- Purpose: the tilting housing between a robot wrist's tilt and tool-flange reducers. It holds 2 litres of oil.
- Datum: wrist centre; x along the tilt axis, y toward the tool.
- Tilt reducer: face x = −70, spigot 190 x 18 mm, eighteen M10 and an 8 mm dowel on a 222 mm circle.
- Flange reducer: face y = 144, spigot 160 x 13 mm, twenty M8 and an 8 mm dowel on a 195 mm circle.
- Support bearing 75 x 115 x 13 and seal 75 x 95 x 5, ending by x = 57. The load moves round the outer ring, which must stay tight when warm.
- Bearing cartridge along y: 80 mm spigot, flange seat at y = 105.75, four M5 on a 92 mm circle.
- Room in the fork: floor 139 mm behind the axis; beyond x = 58, a fixed boss of up to 89 mm radius. One arm of the fork stands beyond x = −133. The other runs back from the boss, its inner face at x = 62 at mid height and leaning out to x = 111 at 84 mm above and below. At ±125° the head must meet rubber stops 96 mm from the axis.
- Torque 1,120 N m, doubled in stops. Low mass matters.
- 1,500 a year.

Low mass and a closed oil room call for a cored sand casting in aluminium A356, milled from its three open sides. The barrel follows its neighbours: about 120 mm radius at the tilt reducer, narrowing to 79 mm at the support bearing. The core follows it and leaves walls of roughly 10 to 15 mm, thicker round the tilt reducer's screws. The rear rib is hollow too, with 12 mm walls.

The nose is 106 mm in radius and cut to flats 92 mm from the axis, with a hollow that passes the fork's boss. Raised pads bring the stop faces to 96 mm.

Aluminium grows away from a steel ring when warm, so the bearing seat is bored 0.07 mm under 115. At the loose end of the tolerances that grip is only 0.025 mm, and is gone at about 43 °C, so two screwed washers also clamp the ring on its shoulder. With seats 13 mm from the shoulder, level with the ring, they would miss one that is narrower, and it may be so by up to 0.15 mm. Both seats therefore lie 12.7 ± 0.1 mm from the shoulder, and the ring stands 0.05 to 0.4 mm proud of them.

Alloy threads need depth: 21.5 mm for M10 and 18 mm for M8. An inner boss carries the cartridge, and two windows beside it let oil reach the flange reducer. Two M10 x 1 ports fill and drain the room.

The part in build123d (millimetres):

```python
"""Head."""

import functools
import math
from collections import namedtuple
from build123d import *

EDGE, LEAD_IN = 0.5, 1
RING_FIT = 0.01
DRAFT = 1.5
PITCH = {5: 0.8, 6: 1, 8: 1.25, 10: 1.5}
DRILL_POINT = 140
DOWEL_D = 8
DOWEL_L = 20
Plug = namedtuple("Plug", "d pitch length collar thick key socket head seat")  # DIN 908 and 910
HEAD_PLUG = Plug(10, 1, 8, 14, 3, 5, 5, 0, 16)


class Ring(namedtuple("Ring", "bore outer width")):
    @property
    def journal(self):
        """The shaft that grips a turning inner ring, m5."""
        return self.bore + RING_FIT

    @property
    def seat(self):
        """The bore in which an outer ring slides, H6."""
        return self.outer + RING_FIT


B16015 = Ring(75, 115, 13)
HEAD_SEAL = Ring(75, 95, 5)
Reducer = namedtuple("Reducer", "ratio pilot_d rear flange_d flange barrel_d front output carrier_d shaft_d columns")
TILT = Reducer(159, 190, 18, 242, 26, 204, 61, 63, 176, 36, 8)
TURN = Reducer(95, 160, 13, 210, 24, 180, 54, 61, 150, 36, 8)
CARTRIDGE_FLANGE = 106
CARTRIDGE_D = 80
CARTRIDGE_CIRCLE, CARTRIDGE_SINK_D, SHIM_T = 92, 102, 0.5
CARTRIDGE_SEAT = CARTRIDGE_FLANGE - SHIM_T
CARTRIDGE_HOLES = [45 + 18 * k for k in range(20)]
CARTRIDGE_ANGLES = CARTRIDGE_HOLES[::5]
MESH_BACK = 0.25
TILT_CASE_X = -70
ARROW = 11
TURN_ARROWS = (39, 129)
HEAD_X, NOSE_Y, NOSE_R, NOSE_TOP, NOSE_EDGE, SCOOP_EDGE, HEAD_BLEND = 57, 144, 106, 92, 12, 5, 20
BARREL = [(-46, 120), (-24, 117), (0, 109), (25, 96), (45, 85), (HEAD_X, 79)]  # x, radius
SCOOP = [(20, -10), (43, 35), (50, 73), (59, 94), (73, 105), (92, 111), (125, 114)]  # x, y
SCOOP_CROWN, CASE_RELIEF_R, CHEEK_RELIEF_R = 11, 122, 82
PAD_W, PAD_Y, PAD_TOP = 60, 84, 96
RIB_X, RIB_Y, RIB_Z = (-44, 34), -119, 24
RIB_WALL, RIB_ROOM_R = 12, 5  # the rib is cored out from inside, to the barrel's wall
PORT_ANGLE, PORT_Y, PORT_R, PORT_PAD_Z, PORT_SINK, PORT_D = 84, 129, 120, 24, 1.5, 8
BUMP_X, BUMP_Y, BUMP_R = 90, 133, 21
TILT_CIRCLE, TILT_DOWEL_ANGLE, TILT_MARK_ANGLE = 222, 90, 270
TILT_ANGLES = [a for a in range(0, 360, 18) if a not in (TILT_DOWEL_ANGLE, TILT_MARK_ANGLE)]
TURN_CIRCLE, TURN_STEP, POINTER_ANGLE = 195, 12, -66
HOLDER_ANGLE = -126  # no screw here: the place is kept for a bracket on the flange reducer
TURN_ANGLES = [a for side in (1, -1) for a in range(side * 30, side * 151, side * TURN_STEP) if a not in (POINTER_ANGLE, HOLDER_ANGLE)]
TILT_POCKET_X, TURN_POCKET_Y = TILT_CASE_X + TILT.rear + 2, NOSE_Y - TURN.rear - 3
HEAD_ROOM = [(TILT_POCKET_X, 90), (-38, 90), (-28, 103), (0, 98), (25, 85), (36.5, 78)]  # x, radius
HEAD_BOSS_Y, HEAD_BORE_Y, HEAD_BOSS_R, WINDOW, WINDOW_Z = 67, 54, 51, (60, 18), 67
HEAD_SHOULDER_X = HEAD_X - HEAD_SEAL.width - EDGE
HEAD_SEAT_D = B16015.outer - 0.07  # R7, as the alloy grows away from the ring when warm; the bearing has C4 clearance for it
KEEPER_X, KEEPER_Z, KEEPER_SEAT_D, KEEPER_THREAD = HEAD_SHOULDER_X - B16015.width + 0.3, 63, 16, 13  # the seats of two washers, 0.3 below that ring's face and milled to within 0.1, so that even the narrowest ring is clamped
FLIP = Rot(180, 0, 0)
RADIAL = Rot(0, 90, 0)


def fore(y, x=0, z=0):
    return Plane((x, y, z), x_dir=(0, 0, 1), z_dir=(0, 1, 0)).location


def right(x, y=0, z=0):
    return Plane((x, y, z), x_dir=(0, 0, 1), z_dir=(1, 0, 0)).location


def left(x, y=0, z=0):
    return right(x, y, z) * FLIP


def spin(angle):
    return Rot(0, 0, angle)


def around(circle, angles, z=0):
    return [spin(a) * Pos(circle / 2, 0, z) for a in angles]


def port(side):
    return fore(PORT_Y) * spin(-90 + side * (90 - PORT_ANGLE)) * Pos(PORT_R - PORT_SINK, 0, 0) * RADIAL


def hole(*profile):
    with BuildPart() as tool:
        with BuildSketch(Plane.XZ):
            Polygon((0, 0), *reversed([(r, -depth) for r, depth in profile]), align=None)
        revolve(axis=Axis.Z)
    return tool.part


def point(d, angle=DRILL_POINT):
    return d / 2 / math.tan(math.radians(angle / 2))


def tap_drill(d, depth, pitch=None):
    """Diameter and full depth of the drilled hole under a blind thread."""
    pitch = pitch or PITCH[d]
    return round(d - pitch + 0.01, 1), depth + 1.6 * pitch


def chamfered(d, edge):
    return [(d / 2 + edge, 0), (d / 2, edge)] if edge else [(d / 2, 0)]


def tapped(d, depth, edge=0):
    core, deep = tap_drill(d, depth)
    return hole(*chamfered(d, edge), (d / 2, depth), (core / 2, depth), (core / 2, deep), (0, deep + point(core)))


def ream_drill(d, depth):
    return d - (0.2 if d <= 13 else 0.5), depth + 1


def reamed(d, depth):
    core, deep = ream_drill(d, depth)
    return hole((d / 2 + EDGE, 0), (d / 2, EDGE), (d / 2, depth), (core / 2, depth), (core / 2, deep), (0, deep + point(core)))


def plain(d, depth):
    return hole((d / 2, 0), (d / 2, depth), (0, depth))


def seat(d, depth, edge=LEAD_IN):
    return hole((d / 2 + edge, 0), (d / 2, edge), (d / 2, depth), (0, depth))


def arrow():
    """A cast direction arrow that points along x and stands 1 high."""
    with BuildPart() as mark:
        with BuildSketch(Plane.XY.offset(-1.5)):
            RegularPolygon(ARROW + 3, 3)
        extrude(amount=2.5, taper=35)
    return mark.part


CARTRIDGE_THREAD = 11.5


class Mount(namedtuple("Mount", "axis back angles")):
    """A cartridge's place: its axis from the wrist centre, how far it stands back, and its screws."""

    @property
    def seat(self):
        return CARTRIDGE_SEAT + self.back


HEAD_MOUNT = Mount(fore(0), MESH_BACK, CARTRIDGE_ANGLES)


def cartridge_seat(mount, top, depth):
    """Counterbore, bore and threads for a cartridge."""
    with BuildPart() as tool:
        with Locations((0, 0, top)):
            add(plain(CARTRIDGE_SINK_D, top - mount.seat))
        with Locations((0, 0, mount.seat)):
            add(seat(CARTRIDGE_D, mount.seat - depth))
        with Locations(*around(CARTRIDGE_CIRCLE, mount.angles, mount.seat)):
            add(tapped(5, CARTRIDGE_THREAD))
    return mount.axis * tool.part


def scoop_section(z):
    """The hollow in the nose that passes the fork's boss and the arm behind it."""
    back = SCOOP_CROWN * (z / 99) ** 2 + 2 * abs(z) / 99
    curve = Edge.make_spline([Vector(x - back, y + 0.3 * back, z) for x, y in SCOOP], parameters=[0, 50, 89, 112, 130, 150, 183])
    return Face(Wire([curve, *Wire.make_polygon([curve @ 1, Vector(140, SCOOP[0][1], z), curve @ 0], close=False).edges()]))


def port_pad():
    """The cast pad for an oil port on the tilt reducer's side of the nose, from the parting up."""
    lean = math.radians(90 - PORT_ANGLE)
    out = PORT_R / math.cos(lean)
    with BuildPart() as pad:
        with BuildSketch(Plane.XZ.offset(-NOSE_Y)):
            Polygon((-90, 0), (-90, 2 * PORT_PAD_Z - 10), (PORT_PAD_Z * math.tan(lean) - out, PORT_PAD_Z), (-out, 0), align=None)
        extrude(amount=2 * (NOSE_Y - PORT_Y) + 2, dir=(0, -1, 0))
    return pad.part


@functools.cache
def head_body():
    """Barrel and nose as they are cast, before the faces for the tilt reducer and the fork's boss are cut."""
    with BuildPart() as nose:
        with BuildSketch(Plane.XZ.offset(-NOSE_Y)) as face:
            Circle(NOSE_R)
            Rectangle(3 * NOSE_R, 2 * NOSE_TOP, mode=Mode.INTERSECT)
            fillet(face.vertices().filter_by(lambda v: abs(v.Y) > 1), NOSE_EDGE)
        extrude(amount=NOSE_Y)
        loft([scoop_section(z) for z in range(-99, 100, 33)], mode=Mode.SUBTRACT)
        fillet([e for e in nose.edges().filter_by(GeomType.BSPLINE) if (e @ 0.5).Y > 1], SCOOP_EDGE)
    with BuildPart() as barrel:
        with BuildSketch():  # drawn on the rear side, and long at both ends
            with BuildLine():
                curve = Spline(*[(x, -r) for x, r in BARREL], tangents=((1, 0), (1, 0.5)))
                Polyline(curve @ 1, curve @ 1 + (10, 5), (HEAD_X + 10, 0), (-135, 0), (-135, -BARREL[0][1]), curve @ 0)
            make_face()
        revolve(axis=Axis.X)
    with BuildPart() as head:
        add(barrel.part)
        add(nose.part)
        near = lambda part, edge: min(f.distance_to(edge @ 0.5) for f in part.faces()) < 0.01
        fillet([e for e in head.edges() if e.length > 0.5 and near(nose.part, e) and near(barrel.part, e)], HEAD_BLEND)
        with BuildPart(mode=Mode.PRIVATE) as half:
            with BuildSketch(Plane.XY.offset(NOSE_TOP - 1)):  # the pad that meets the buffer
                with Locations((0, NOSE_Y)):
                    SlotOverall(2 * (NOSE_Y - PAD_Y + 2), PAD_W + 4, rotation=90)
            extrude(amount=PAD_TOP - NOSE_TOP + 1, taper=25)
            split(bisect_by=Plane.XZ.offset(-NOSE_Y))
        with BuildPart(mode=Mode.PRIVATE) as rib:
            with BuildSketch():
                with Locations((RIB_X[0], RIB_Y)):
                    Rectangle(RIB_X[1] - RIB_X[0], 60, align=Align.MIN)
            extrude(amount=RIB_Z, taper=3 * DRAFT)
        marks = [spin(90 - 90 * side) * Pos(TURN_ARROWS[0], side * TURN_ARROWS[1], NOSE_TOP) * arrow().scale(0.8) for side in (1, -1)]
        for feature in (half.part, rib.part, port_pad(), *marks):
            add([feature, feature.mirror(Plane.XY)])
        with BuildPart():  # the round boss on the support bearing's side
            with Locations((BUMP_X, BUMP_Y, 0)):
                Sphere(BUMP_R, rotation=(0, 0, 180))
            split(bisect_by=Plane.XZ.offset(-NOSE_Y))
    return head.part


@functools.cache
def head_room():
    """The cored room of the head, with the hollow of the rear rib and two windows to the flange reducer."""
    with BuildPart() as hollow:
        with BuildSketch():
            with Locations((RIB_X[0] + RIB_WALL, RIB_Y + RIB_WALL)):
                Rectangle(RIB_X[1] - RIB_X[0] - 2 * RIB_WALL, 50, align=Align.MIN)
        extrude(amount=RIB_Z - RIB_WALL, both=True)
        fillet(hollow.edges(), RIB_ROOM_R)
    with BuildPart() as room:
        with BuildSketch() as section:
            Polygon((HEAD_ROOM[0][0], 0), (HEAD_ROOM[-1][0], 0), *reversed(HEAD_ROOM), align=None)
            fillet(section.vertices().filter_by(lambda v: v.X > TILT_POCKET_X and v.Y > 0), 8)
        revolve(axis=Axis.X)
        add(hollow.part)
        with Locations(fore(HEAD_BOSS_Y)):
            Cone(HEAD_BOSS_R - 3, HEAD_BOSS_R + 3, 60, align=(Align.CENTER, Align.CENTER, Align.MIN), mode=Mode.SUBTRACT)
        with BuildSketch(Plane.XZ.offset(-TURN_POCKET_Y)):
            with GridLocations(0, 2 * WINDOW_Z, 1, 2):
                SlotOverall(*WINDOW)
        extrude(amount=TURN_POCKET_Y - 30)
    return room.part


TILT_THREAD, TURN_THREAD, PORT_THREAD, PORT_DEPTH = 21.5, 18, 9, 52
KEEPERS = [left(KEEPER_X, 0, side * KEEPER_Z) for side in (1, -1)]

with BuildPart() as head:
    add(head_body())
    with Locations(left(TILT_CASE_X) * FLIP):
        add(plain(2 * CASE_RELIEF_R, 70), mode=Mode.SUBTRACT)
    with Locations(right(HEAD_X) * FLIP):
        add(plain(2 * CHEEK_RELIEF_R, 20), mode=Mode.SUBTRACT)
    add(head_room(), mode=Mode.SUBTRACT)
    with Locations(left(TILT_CASE_X)):
        add(seat(TILT.pilot_d, TILT_POCKET_X - TILT_CASE_X), mode=Mode.SUBTRACT)
        with Locations(*around(TILT_CIRCLE, TILT_ANGLES)):
            add(tapped(10, TILT_THREAD), mode=Mode.SUBTRACT)
        with Locations(*around(TILT_CIRCLE, [TILT_DOWEL_ANGLE])):
            add(reamed(DOWEL_D, DOWEL_L / 2), mode=Mode.SUBTRACT)
    with Locations(left(HEAD_ROOM[-1][0])):
        add(seat(HEAD_SEAT_D, HEAD_SHOULDER_X - HEAD_ROOM[-1][0], EDGE), mode=Mode.SUBTRACT)
    with Locations(*KEEPERS):
        add(FLIP * plain(KEEPER_SEAT_D, 5), mode=Mode.SUBTRACT)
        add(tapped(5, KEEPER_THREAD), mode=Mode.SUBTRACT)
    with Locations(right(HEAD_X)):
        add(seat(HEAD_SEAL.outer, HEAD_X - HEAD_SHOULDER_X, EDGE), mode=Mode.SUBTRACT)
    with Locations(fore(NOSE_Y)):
        add(seat(TURN.pilot_d, NOSE_Y - TURN_POCKET_Y), mode=Mode.SUBTRACT)
        with Locations(*around(TURN_CIRCLE, TURN_ANGLES)):
            add(tapped(8, TURN_THREAD), mode=Mode.SUBTRACT)
        with Locations(*around(TURN_CIRCLE, [POINTER_ANGLE])):
            add(reamed(DOWEL_D, DOWEL_L / 2), mode=Mode.SUBTRACT)
    add(cartridge_seat(HEAD_MOUNT, TURN_POCKET_Y, HEAD_BORE_Y), mode=Mode.SUBTRACT)
    with Locations(port(1), port(-1)):
        add(FLIP * plain(HEAD_PLUG.seat, 2 * PORT_SINK), mode=Mode.SUBTRACT)
        core, deep = tap_drill(HEAD_PLUG.d, PORT_THREAD, HEAD_PLUG.pitch)
        add(hole((HEAD_PLUG.d / 2, 0), (HEAD_PLUG.d / 2, PORT_THREAD), (core / 2, PORT_THREAD), (core / 2, deep), (PORT_D / 2, deep + point(core - PORT_D)),
                 (PORT_D / 2, PORT_DEPTH), (0, PORT_DEPTH + point(PORT_D))), mode=Mode.SUBTRACT)

result = head.part
```
